At the front of a robot's wrist, a ring must hold the last reducer in place and keep its grease in. Zero is the wrist's front face, plus is forward, and angles are about the axis.

The reducer's flange, 73 mm across, sits in the wrist and stands out to +3. Six M4 screws on a 65 circle, at 45, 90, 135, 225, 270 and 315°, go through it into the wrist. Its case is 56 across, with grease holes at +7.5, at 67.5° and 247.5°. The tool flange, 62 across, turns from +20 to +30 and needs a 62 × 75 × 7 shaft seal.

A small bracket, 2 thick, takes two M3 screws on the front, 15 apart, on a line 40 off the axis at 180°. Their heads are 3 high, and a tool plate turns at +35. The ring may be 92 across and reach +29. The output bears 180 N, 90 mm ahead of its bearing and 80 off the axis, and 23 N m. Dust and oil mist; 1,500 a year.

One ring does three jobs: clamp, grease case and seal carrier. A web from +3 to +12 presses on the reducer's flange. The ring's rear edge starts at +0.2, so the screws' force goes into the flange and not into the wrist's face. Liquid gasket on both faces of the flange, toward the web and toward the wrist, keeps the grease out of that gap.

The web is 9 thick because the two M6 grease ports run through it radially, over the case's holes and midway between screws. One takes a nipple, the other a vent plug.

In front, a 75 mm seat from +22 to +29 holds the seal against a 1 mm shoulder. The outside is 88, which leaves a 6.5 mm wall round the seal, enough for the bracket's M3 threads.

The load acts at most √(90² + 80²) = 120 mm from the bearing. Its 180 × 0.12 = 22 N m is small for six M4, so 6061-T6 serves. The 23 N m about the axis puts 23 / (6 × 0.0325) = 118 N across each screw; with 4 kN of preload and a friction of 0.1, each holds 400 N. Thick-walled tube saves boring out a solid bar.

The model, in CadQuery:

```python
"""Nose ring. z runs forward along the axis from the wrist's centre, so the wrist's front face is at z = 60."""

import math
import cadquery as cq

PITCH = {3: 0.5, 6: 1}  # ISO 261
CLEARANCE = {4: 4.5}  # ISO 273, medium
LEAD_IN = 0.5
CLAMP_GAP = 0.2  # stays open under a piece that clamps a ring, so that its screws press on the ring


def polar(radius, angle):
    return radius * math.cos(math.radians(angle)), radius * math.sin(math.radians(angle))


def circle_of(diameter, angles):
    return [polar(diameter / 2, angle) for angle in angles]


# Flat strain-wave unit with a crossed-roller output bearing: heights from its input face
WAVE_17_FLANGE_D = 73
WAVE_17_FLANGE = 7
WAVE_17_BODY_D = 56
WAVE_17_BOLTS = circle_of(65, (45, 90, 135, 225, 270, 315))
WAVE_17_PORTS = (247.5, 67.5)  # angles of the grease holes in its case: inlet, vent
WAVE_17_PORT_AT = WAVE_17_FLANGE + 4.5
WAVE_BOLT = 4
FLANGE_SEAL = (62, 75, 7)
WRIST_MOTOR_SHOULDER = 10
DECK_Y = 46
PULLEY_Y = DECK_Y + WRIST_MOTOR_SHOULDER
WRIST_NOSE_R = 44
WRIST_NOSE_X = (47, 60)
NOSE_END = 89
J6_UNIT_X = PULLEY_Y
NOSE_WEB_X, FLANGE_SEAL_X = (J6_UNIT_X + WAVE_17_FLANGE, 72), NOSE_END - FLANGE_SEAL[2]
TORQUE_ARM_SCREWS = [(-40, -7.5), (-40, 7.5)]


def tapped(size, depth, run=0):
    """A cutter for a tapped hole, its mouth at the origin and its depth toward -z. run: the drill's depth, where it goes on past the thread and breaks through."""
    drill = round(size - PITCH[size] + 0.01, 1)
    deep = run or depth + 3 * PITCH[size]
    point = 0 if run else drill / 2 * math.tan(math.radians(20))
    return (
        cq.Workplane("XZ")
        .polyline([
            (0, 0), (size / 2, 0), (size / 2, -depth),
            (drill / 2, -depth), (drill / 2, -deep), (0, -deep - point),
        ])
        .close()
        .revolve(360, (0, 0, 0), (0, 1, 0))
    )


# The turned ring, as (radius, height), with its outer corners chamfered
start = WRIST_NOSE_X[1] + CLAMP_GAP
flange_r = WAVE_17_FLANGE_D / 2
web_r = (WAVE_17_BODY_D + 1) / 2
relief_r = (FLANGE_SEAL[1] - 2) / 2
seal_r = FLANGE_SEAL[1] / 2
seat_edge = 0.4  # the seal's shoulder is only 1 wide

NOSE_RING = [
    (WRIST_NOSE_R - LEAD_IN, start),
    (WRIST_NOSE_R, start + LEAD_IN),
    (WRIST_NOSE_R, NOSE_END - LEAD_IN),
    (WRIST_NOSE_R - LEAD_IN, NOSE_END),
    (seal_r + LEAD_IN, NOSE_END),
    (seal_r, NOSE_END - LEAD_IN),
    (seal_r, FLANGE_SEAL_X),
    (relief_r + seat_edge, FLANGE_SEAL_X),
    (relief_r, FLANGE_SEAL_X - seat_edge),
    (relief_r, NOSE_WEB_X[1]),
    (web_r + LEAD_IN, NOSE_WEB_X[1]),
    (web_r, NOSE_WEB_X[1] - LEAD_IN),
    (web_r, NOSE_WEB_X[0] + LEAD_IN),
    (web_r + LEAD_IN, NOSE_WEB_X[0]),
    (flange_r, NOSE_WEB_X[0]),
    (flange_r, start + LEAD_IN),
    (flange_r + LEAD_IN, start),
]

nose = cq.Workplane("XZ").polyline(NOSE_RING).close().revolve(360, (0, 0, 0), (0, 1, 0))

# Clearance holes for the screws of the strain-wave unit
nose = nose.cut(
    cq.Workplane("XY", origin=(0, 0, NOSE_WEB_X[0]))
    .pushPoints(WAVE_17_BOLTS)
    .circle(CLEARANCE[WAVE_BOLT] / 2)
    .extrude(NOSE_WEB_X[1] - NOSE_WEB_X[0])
)

# Torque arm's screws
for x, y in TORQUE_ARM_SCREWS:
    nose = nose.cut(tapped(3, 7).translate((x, y, NOSE_END)))

# Grease ports: a short thread for a nipple or a plug, and the drilling behind it
grease_port = (
    tapped(6, 7, run=WRIST_NOSE_R - WAVE_17_BODY_D / 2)
    .rotate((0, 0, 0), (0, 1, 0), 90)
    .translate((WRIST_NOSE_R, 0, J6_UNIT_X + WAVE_17_PORT_AT))
)
for angle in WAVE_17_PORTS:
    nose = nose.cut(grease_port.rotate((0, 0, 0), (0, 0, 1), angle))

result = nose
```
